Drips of purified water that collect in a tray inside an instrument have to run down into a sump, at worst the pump's full 60 ml/min. The top of the tray's 3 mm thick floor is 179.5 mm above the base plate's surface, and straight below it lies the sump, 5 mm deeper than that surface. The tray is aluminium, it is lowered in from above together with this part, and 200 instruments are built a year.

This only has to lead water straight down, so a sawn length of tube is enough. I choose 12 mm tube with a 1 mm wall. The 10 mm bore is set by surface tension more than by flow: the end of a 4 mm bore can hold up a plug of water about 7 mm high, while at 10 mm it is only about 3 mm, so the tray empties further.

The length is 179.5 mm. The upper end lies flush with the tray's floor, so no lip holds water back. The lower end stops level with the base's surface, 5 mm above the sump's floor, and water leaves freely all round.

The tube is 6061 like the tray and anodised against standing water. It is glued into the tray's floor and needs no thread or flange.

The part in FreeCAD (millimetres):

```python
"""Drain pipe."""

import FreeCAD as App
import Part
from FreeCAD import Vector

FOOT_H = 20
BASE_T = 25
FLOOR = FOOT_H + BASE_T
TRAY_Z = 221.5
TRAY_FLOOR = 3
PIPE_D = 12
PIPE_WALL = 1
PIPE_L = TRAY_Z + TRAY_FLOOR - FLOOR


def make_drain_pipe():
    pipe = Part.makeCylinder(PIPE_D / 2, PIPE_L)
    bore = Part.makeCylinder(PIPE_D / 2 - PIPE_WALL, PIPE_L + 2, Vector(0, 0, -1))
    return pipe.cut(bore)


result = make_drain_pipe()
Part.show(result)
```
